- Carries the plug boxes behind the round base of an industrial arm, and covers the cables on their way in.
- Origin on the arm's vertical axis at floor level; x points backward.
- Stands on the foot at z = 32. Four M6 screws come up from below at x = 283 and 310, y = ±100.
- The drum in front has 267.2 mm outside radius. A turning cover of 272 mm radius begins at z = 355.
- One plug box on each side face, y = ±155: M6 at x = 261 and 331, z = 171 and 235, and a 50 mm cable port at x = 279, z = 203.
- Rear cover plate 230 × 170 mm, centred at z = 150, M6 at y = ±104, z = 76 and 224.
- A 22 mm post passes vertically at x = 308, y = −130.
- Takes the pull of plugs and cables. Indoors, dusty. 600 a year.

Every neighbour screws on from outside, and loose nuts inside would be awkward to hold once the box stands against the drum. So the sheet is 6 mm mild steel, thick enough for six turns of M6 thread cut straight into it.

One laser-cut blank makes the back, and four flanges fold forward from it with a 6 mm inside radius. The corners between the bends stay open, and the top and bottom flanges clear the sides by 0.5 mm, so no fold fouls the next.

In front, the top and bottom flanges follow a 269 mm radius, 1.8 mm off the drum. The top is at z = 340, 15 mm below the turning cover. A 186 × 126 mm window behind the rear plate lets a hand in to the cables, and 24 mm holes let the post through without touching.

The part in CadQuery (millimetres):

```python
"""Connection box."""

import cadquery as cq

FOOT_T = 32
DRUM_R = 265
DRUM_T = 2
BOX_FRONT, BOX_BACK, BOX_HALF, BOX_TOP, BOX_T = 221, 365, 155, 340, 6
BOX_SCREWS = [(x, y) for x in (283, 310) for y in (-100, 100)]
PANEL_W = 230
PANEL_H = 170
PANEL_Z = 150
PANEL_RIM = 22
SIDE_X = 309
SIDE_Z = 203
SIDE_PORT, SIDE_PORT_X, SIDE_SCREWS = 50, -30, [(x, y) for x in (-48, 22) for y in (-32, 32)]
GAUGE_AT = (308, -130)
POST_D = 22
DISC_Z = 490


def block(x0, x1, y0, y1, z0, z1):
    return cq.Workplane(origin=(x0, y0, z0)).box(x1 - x0, y1 - y0, z1 - z0, centered=False)


BOX_BEND = BOX_BACK - 2 * BOX_T  # the inside radius is one thickness
BOX_HUG_R, BOX_GAP = DRUM_R + DRUM_T + 2, 0.5

t, low, high, half = BOX_T, FOOT_T, BOX_TOP, BOX_HALF


def bend(plane, origin, a, b, length, along):
    """The back with its two bent edges, which run along the given axis."""
    return (
        cq.Workplane(plane, origin=origin)
        .polyline([
            (BOX_BEND - t, a), (BOX_BACK, a), (BOX_BACK, b), (BOX_BEND - t, b),
            (BOX_BEND - t, b - t), (BOX_BACK - t, b - t), (BOX_BACK - t, a + t), (BOX_BEND - t, a + t),
        ])
        .close()
        .extrude(length)
        .edges(along).edges(">>X[-2]").fillet(t)
        .edges(along).edges(">X").fillet(2 * t)
    )


part = bend("XY", (0, 0, low + 2 * t), -half, half, high - low - 4 * t, "|Z").union(
    bend("XZ", (0, half - 2 * t, 0), low, high, 2 * half - 4 * t, "|Y")
)
for y in (-half, half - t):
    part = part.union(block(BOX_FRONT + 3, BOX_BEND - t, y, y + t, low, high))
for z in (low, high - t):
    part = part.union(block(BOX_FRONT + 3, BOX_BEND - t, t + BOX_GAP - half, half - t - BOX_GAP, z, z + t))

# The front hugs the drum
part = part.cut(cq.Workplane("XY").circle(BOX_HUG_R).extrude(DISC_Z))

# Panel opening and its screws
w, h = PANEL_W / 2 - PANEL_RIM, PANEL_H / 2 - PANEL_RIM
part = part.cut(
    block(BOX_BACK - 10, BOX_BACK + 10, -w, w, PANEL_Z - h, PANEL_Z + h).edges("|X").fillet(8)
)
part = part.cut(
    cq.Workplane("YZ", origin=(BOX_BACK, 0, PANEL_Z))
    .rect(PANEL_W - PANEL_RIM, PANEL_H - PANEL_RIM, forConstruction=True)
    .vertices()
    .circle(6 / 2)
    .extrude(BOX_T + 1, both=True)
)

# Ports and screws in both sides
part = part.cut(
    cq.Workplane("XZ", origin=(SIDE_X + SIDE_PORT_X, 0, SIDE_Z))
    .circle(SIDE_PORT / 2)
    .extrude(200, both=True)
)
part = part.cut(
    cq.Workplane("XZ", origin=(SIDE_X, 0, SIDE_Z))
    .pushPoints(SIDE_SCREWS)
    .circle(6 / 2)
    .extrude(200, both=True)
)

# Gauge post, through top and bottom
part = part.cut(
    cq.Workplane("XY", origin=(*GAUGE_AT, low - 1)).circle((POST_D + 2) / 2).extrude(high - low + 2)
)

# Screws in the bottom
part = part.cut(
    cq.Workplane("XY", origin=(0, 0, FOOT_T))
    .pushPoints(BOX_SCREWS)
    .circle(6 / 2)
    .extrude(BOX_T + 1, both=True)
)

result = part
```
